This jaw snaps over a cleat's tail and lets go when the heel twists. Datum: pivot pin; x to the toe, z up, jaw shut, in mm.
- Pin 5 dia, between ears 23.6 apart; sleeve and springs on it, 19.4 long, 12.2 dia.
- Cleat tail at x -1.6, z 10.1 to 13.6, 12 wide, R4 corners; free to turn 4° about its nose, 34 ahead, then released by 15°.
- Frame: shut stop x 2, above z 8.9, outside y ±10; open stop at 12.5°, underside z 6.9.
- M4 screw, axis 10.1 from the pin, dipping 10° rearward; its 7.7 head bears 14.5 behind the pin, with six flats, 6 across, to click. Its 5.2 tip reaches 13.8 ahead of that face.
- Nut plate 18.2 x 3, front face 12.9 ahead of the head, travels 2.1 back; kept from turning 4 above the axis. Its 4 wide tab shows the setting.
- 300 N up at the lip; 460 N along the screw.
- 20,000 a year.

The jaw is a small roofed box: cheeks to the pin, a tail for the screw, and a front wall for the cleat. Investment casting in 420 stainless steel gives that in one piece. It is then drilled, hardened and nickel coated.

The lip reaches about 1.5 mm over the cleat and has a sloping lead-in, so that stepping down pushes the jaw back. On both sides of the wall under the lip, faces at 35 degrees to the pin turn the heel's twist into opening. I keep them shallow so that they still slide when dry. They end in horns 1.4 mm ahead of the lip, which hold it clear of the twisted tail.

Each 1.6 mm cheek ends in an eye of 6 mm radius, leaving 3.4 mm round the pin's hole. A toe on each cheek meets the frame at 12.5 degrees.

The flat ceiling stops the nut plate from turning. A window with ticks shows its tab, and two pips on the tail click against the screw's flats.

The model, in CadQuery:

```python
"""Jaw.

The origin is the middle of the pivot pin, and x runs along the tension screw: with the jaw shut, it rises 10 degrees toward the toe from the brief's x.
Sizes on the pedal are level and from the spindle's axis, where the pin is at x -16.2, z 0.5.
"""

import math
import cadquery as cq

TREAD = 10  # half the thickness of the pedal's body
CLEAT_L = 34
TONGUE_W = 12
TONGUE_T = 3.5
CLEAT_NOSE, CLEAT_PLAY, CLEAT_SQUEEZE = 16.2, 0.3, 0.25  # the jaw presses the cleat forward, its nose against a stop in the frame
SEAT = 7.4
BRIDGE_TOP = 10.6
STOP_X = -14.2
LUG_X = -10.4
PIVOT_X, PIVOT_Z = -16.2, 0.5  # under the jaw's lip, so that a pull on the cleat does not open it
LIP_UNDER = BRIDGE_TOP + TONGUE_T + CLEAT_PLAY  # underside of the jaw's lip
TILT, OPEN = 10, 12.5  # the lip goes back 3; the cleat needs 2.3, and the rest is for the castings' scatter
JAW_Y, CHEEK_T, ARCH_Y, STRAP_Y, JAW_HOLE = 11.5, 1.6, 9, 7, 5.15  # across the pedal
EYE_R = 6  # each cheek ends in a round eye about the pin, as large as stays within the outline of the pedal's body
TAIL_X, TAIL_T, TAIL_END, TAIL_HOLE = -14.5, 2, 4.6, 4.2
ROOF, CEILING, TENSION_Z = 16.8, 14.4, 10.1
SHOULDER, JAW_TOP, HORN_X, CHEEK_BACK = 10.9, 17.1, -14.7, -22.9  # on the pedal
HORN_Y, RELEASE, RELEASE_LEAN, RELEASE_FOOT = 8.7, 35, 10, 11.4
LIP_X, LIP_LAND, LEAD_IN, LEAD_IN_FLARE = -16.1, 0.3, 48, 20
CATCH_X = CLEAT_NOSE - CLEAT_L + CLEAT_SQUEEZE  # the face behind the cleat's tail
TICKS, TICK_W, TICK_L, TICK_DEPTH = 3, 0.5, 1.8, 0.3
PIP_Y, PIP_R, PIP_H = 3.82, 0.8, 0.65  # two pips click into the flats under the screw's head, six times a turn
TENSION_D = 4
TENSION_PITCH = 0.7
TURNS = 3  # from the lightest setting, as drawn, to the firmest, where the nut bottoms on the thread's run-out
TRAVEL = TURNS * TENSION_PITCH
NUT_T = 3
TAB_W = 4
NUT_PLAY = 0.3
NUT_SPARE = 0.5
STAKE_D = 3.2
STAKE_FLARE = 1
WIRE = 2.2
NUT_LEG_X = -5.7
NUT_X = NUT_LEG_X + WIRE / 2
PIVOT = cq.Location((PIVOT_X, 0, PIVOT_Z))
JAW_PLACE = PIVOT * cq.Location((0, 0, 0), (0, 1, 0), -TILT)


def tan(degrees):
    return math.tan(math.radians(degrees))


def turned(x, z, degrees):
    """A point turned about the origin, from x toward z."""
    c, s = math.cos(math.radians(degrees)), math.sin(math.radians(degrees))
    return x * c - z * s, x * s + z * c


def on_jaw(x, z, opened=0):
    """A point of the pedal in the jaw's coordinates."""
    return turned(x - PIVOT_X, z - PIVOT_Z, -TILT - opened)


def outline(*corners):
    """A sketch through corners (x, y) or (x, y, radius)."""
    sketch = cq.Sketch().polygon([c[:2] for c in (*corners, corners[0])])
    for x, y, radius in (c for c in corners if len(c) == 3):
        sketch = sketch.vertices(cq.selectors.NearestToPointSelector((x, y, 0))).fillet(radius).reset()
    return sketch


def mirrored(*corners):
    """The sketch whose right half has these corners."""
    return outline(*corners, *[(-x, *rest) for x, *rest in reversed(corners)])


def both_sides(*corners):
    """The sketch whose inboard half has these corners."""
    return outline(*corners, *[(x, -y, *rest) for x, y, *rest in reversed(corners)])


def jaw_arch(inset):
    """Section of cheeks, shoulders and roof on the pedal, or of the room so far inside them."""
    lean = math.degrees(math.atan2(JAW_Y - ARCH_Y, JAW_TOP - SHOULDER))
    drop = inset * tan(lean / 2)
    return mirrored((JAW_Y - inset, -TREAD), (JAW_Y - inset, SHOULDER - drop, 2.5 - inset),
                    (ARCH_Y - inset - drop * tan(lean), JAW_TOP, 2 - inset))


def jaw_mouth(back):
    """Plan of the room for the cleat's tail: from its back, a release face runs out to each rounded horn."""
    return both_sides((back, HORN_Y - (HORN_X - back) / tan(RELEASE), 1), (HORN_X, HORN_Y, 0.6), (HORN_X, JAW_Y + 1), (LUG_X, JAW_Y + 1))


def slanted(sketch, z, height, direction):
    """A prism on a sketch at height z, extruded along a direction that is not square to it."""
    face = sketch.faces().val().moved(cq.Location((0, 0, z)))
    return cq.Workplane(obj=cq.Solid.extrudeLinear(face, cq.Vector(*direction) * height))


drilled = True

level = JAW_PLACE.inverse  # the pedal's coordinates
plan, section = (cq.Plane(level * cq.Location(plane)) for plane in (cq.Plane.named("XY"), cq.Plane.named("YZ")))
inner, wall, clear = TAIL_X + TAIL_T, NUT_X + NUT_T + NUT_SPARE, STAKE_D / 2 + STAKE_FLARE + NUT_PLAY
underside = [(inner, TAIL_END), (inner, CEILING, 1.8)]
horn = on_jaw(HORN_X, LIP_UNDER)
toe = on_jaw(STOP_X + 3.2, SEAT, OPEN)  # meets the frame when the jaw is fully open

# tunnel: its front is closed by the wall that carries the release faces
room = (
    cq.Workplane("XZ")
    .placeSketch(outline(*underside, (wall, CEILING, 0.5), (wall, RELEASE_FOOT), (12, RELEASE_FOOT), (12, -8), (inner, -8)))
    .extrude(JAW_Y, both=True)
)
screw_way = (  # the way to the screw's tip
    cq.Workplane("YZ", origin=(wall, 0, TENSION_Z))
    .circle(clear).extrude(4)
    .moveTo(0, -TENSION_D / 2).rect(2 * clear, TENSION_D).extrude(4)
)
tunnel = cq.Workplane(section).placeSketch(jaw_arch(CHEEK_T)).extrude(40, both=True).intersect(room).union(screw_way)

# mouth, on the pedal: under the lip, before the lip, and the lead-in for the tail as it steps down
ramp = both_sides((LIP_X, TONGUE_W / 2 + 0.8, 1), (LIP_X + 5, TONGUE_W / 2 + 0.8 + 5 * tan(LEAD_IN_FLARE)))
mouth = (
    slanted(jaw_mouth(CATCH_X), LIP_UNDER, TONGUE_T - 0.6, (-tan(RELEASE_LEAN), 0, -1))
    .union(slanted(jaw_mouth(LIP_X), LIP_UNDER, TONGUE_T, (-tan(TILT), 0, 1)))
    .union(slanted(ramp, LIP_UNDER + LIP_LAND, 5, (-tan(LEAD_IN), 0, 1)))
)

cheeks = outline(on_jaw(CHEEK_BACK, LIP_UNDER + 1), on_jaw(LIP_X, LIP_UNDER + 1), horn,
                 (*on_jaw(HORN_X - (LIP_UNDER - SHOULDER) * tan(RELEASE_LEAN), SHOULDER), 1), on_jaw(STOP_X, 10), (*on_jaw(STOP_X, SEAT - 0.8), 0.5),
                 (*toe, 0.3), (toe[0], toe[1] - 1.8, 1), on_jaw(PIVOT_X + EYE_R, PIVOT_Z), on_jaw(PIVOT_X - EYE_R, PIVOT_Z),
                 (*on_jaw(CHEEK_BACK, SEAT), 5))
tail = outline((TAIL_X, TAIL_END), (TAIL_X, ROOF, 4.3), (-3.1, ROOF, 20), (*on_jaw(HORN_X, JAW_TOP - 0.1), 2.1), horn,
               (wall, CEILING), *underside[::-1])  # tail, roof and lip
jaw = (
    cq.Workplane("XZ").placeSketch(cheeks).extrude(JAW_Y, both=True)
    .union(cq.Workplane("XZ").circle(EYE_R).extrude(JAW_Y, both=True))
    .union(cq.Workplane("XZ").placeSketch(tail).extrude(JAW_Y, both=True))
    .intersect(cq.Workplane(section).placeSketch(jaw_arch(0)).extrude(40, both=True))
    .cut(tunnel)
)

# the tail is narrower than the cheeks
beside = (
    cq.Workplane(plan)
    .placeSketch(outline((-40, STRAP_Y), (CHEEK_BACK, STRAP_Y, 2), (CHEEK_BACK, 15), (-40, 15)))
    .extrude(20, both=True)
)
jaw = jaw.cut(beside).cut(beside.mirror("XZ"))

# and tapers to a round end
tail_plane = cq.Workplane("YZ", origin=(inner + 1, 0, 0))
tail_tip = tail_plane.placeSketch(mirrored((STRAP_Y, TENSION_Z), (STRAP_Y - 2.5, TAIL_END, 3))).extrude(-2 * TAIL_T)
jaw = jaw.cut(tail_plane.rect(2 * JAW_Y, 2 * TENSION_Z).extrude(-2 * TAIL_T).cut(tail_tip))

flanks = jaw.edges().filter(lambda e: e.Center().x < -8 and abs(e.Center().y) > 2 and abs(e.Length() - TAIL_T) > 0.01)
jaw = flanks.fillet(0.3)
jaw = jaw.cut(cq.Workplane(obj=mouth.val().moved(level)))

# window for the nut plate's tab; the ticks show the setting
window = cq.Workplane("XY", origin=(NUT_X + (NUT_T - TRAVEL) / 2, 0, ROOF))
jaw = (
    jaw.cut(window.box(NUT_T + TRAVEL + 2 * NUT_SPARE, TAB_W + 2 * NUT_PLAY, 6))
    .cut(window.rarray(TRAVEL / (TICKS - 1), TAB_W + TICK_L + 2, TICKS, 2).box(TICK_W, TICK_L, 2 * TICK_DEPTH))
)

pips = cq.Workplane("YZ", origin=(TAIL_X + PIP_R - PIP_H, 0, TENSION_Z)).pushPoints([(-PIP_Y, 0), (PIP_Y, 0)]).sphere(PIP_R)
jaw = jaw.union(pips)

if drilled:
    jaw = (
        jaw.cut(cq.Workplane("YZ", origin=(TAIL_X, 0, TENSION_Z)).circle(TAIL_HOLE / 2).extrude(TAIL_T + 1))
        .cut(cq.Workplane("XZ").circle(JAW_HOLE / 2).extrude(2 * JAW_Y, both=True))
    )

result = jaw
```
